Behind each heel of a toy robot sits a hooked spur that a child swings up and down through about 130 degrees, and it must stay where it is left. It hangs in a slit clip in the heel, which opens downward and grips a 2.4 mm bar with about 4 N mm of friction; from that bar's axis the heel is 3.8 mm wide to each side, and reaches 3.0 mm back and 4.9 down. The sole's top lies 5.1 mm below the axis, and its rear edge slopes from 5.8 mm back at the top to 6.9 near the floor; on the leg's inner side a cover stands 5.5 mm from the heel's middle. The spur carries only its own weight, the floor lies 9 mm below the axis, and 400,000 are wanted each year.

A closed frame suits this better than a fork: its bar is held at both ends, so the side arms cannot spread and let it out. The 2.4 mm bar snaps up into the clip, and the heel's rear wall then stands inside the frame.

The arms run 0.1 to 0.2 mm clear of the heel on each side, and thin from 1.35 at their lower edge to 1.15 at the top. They arch upward and meet in a hooked cross-piece that begins 14.6 mm behind the axis. The heel's lower rear corner is at most √(3.0² + 4.9²) = 5.7 mm from the axis, so the cross-piece passes it freely as it swings down. The arch lets the arms swing to about 65 degrees below level before they meet the sole's rear edge. The hook reaches some 17 mm from the axis, though, so on a standing robot it meets the floor at not quite 30 degrees, and the foot must be lifted for the full swing.

The springing is left to the heel, so the frame can be plain and stiff. It is moulded in ABS with the mould opening up and down. The window widens slightly upward and the parting runs through the bar, so neither needs a side slide.

CAD program (CadQuery, mm):

```python
"""Jaw. The spur behind the heel; a closed frame whose bar clips into the heel. The origin is in the middle of the bar."""

import math
import cadquery as cq

RIB_DRAFT = 0.6
HEEL_HALF = 3.8
HINGE_PIN_D = 2.4
JAW = [(-2.4, -2.4, 1.6), (3.4, -2.6, 1), (6, 3.2, 1), (13, 3, 0), (14.6, -1.4, 0), (16.6, -1.6, 0.5), (17.4, 3.6, 1), (14, 7, 1), (4, 7, 2), (-2.4, 1.6, 1.6)]  # (y, z, corner radius)
JAW_WINDOW_END = 14.6


def drafted_block(half_width, y0, y1, z0, z1, draft):
    """A block from z0 to z1 whose four sides lean inward by the draft on the way up."""
    lean = (z1 - z0) * math.tan(math.radians(draft))
    width, length = 2 * half_width, y1 - y0
    return (
        cq.Workplane("XY", origin=(0, (y0 + y1) / 2, z0))
        .rect(width, length)
        .workplane(offset=z1 - z0)
        .rect(width - 2 * lean, length - 2 * lean)
        .loft(ruled=True)
    )


low, high = min(p[1] for p in JAW) - 0.2, max(p[1] for p in JAW) + 0.2
inner, outer = HEEL_HALF + 0.1, HEEL_HALF + 1.45

jaw = (
    cq.Workplane("YZ", origin=(-outer - 1, 0, 0))
    .polyline([(y, z) for y, z, _ in JAW])
    .close()
    .extrude(2 * (outer + 1))
)
for y, z, radius in JAW:
    if radius:
        jaw = jaw.edges(cq.selectors.NearestToPointSelector((0, y, z))).fillet(radius)

jaw = jaw.intersect(drafted_block(outer, -4, 20, low, high, RIB_DRAFT))
jaw = jaw.cut(drafted_block(inner, -4, JAW_WINDOW_END, low, high, -RIB_DRAFT))

bar = (
    cq.Workplane("YZ", origin=(-inner - 0.5, 0, 0))
    .circle(HINGE_PIN_D / 2)
    .extrude(2 * (inner + 0.5))
)

result = jaw.union(bar)
```
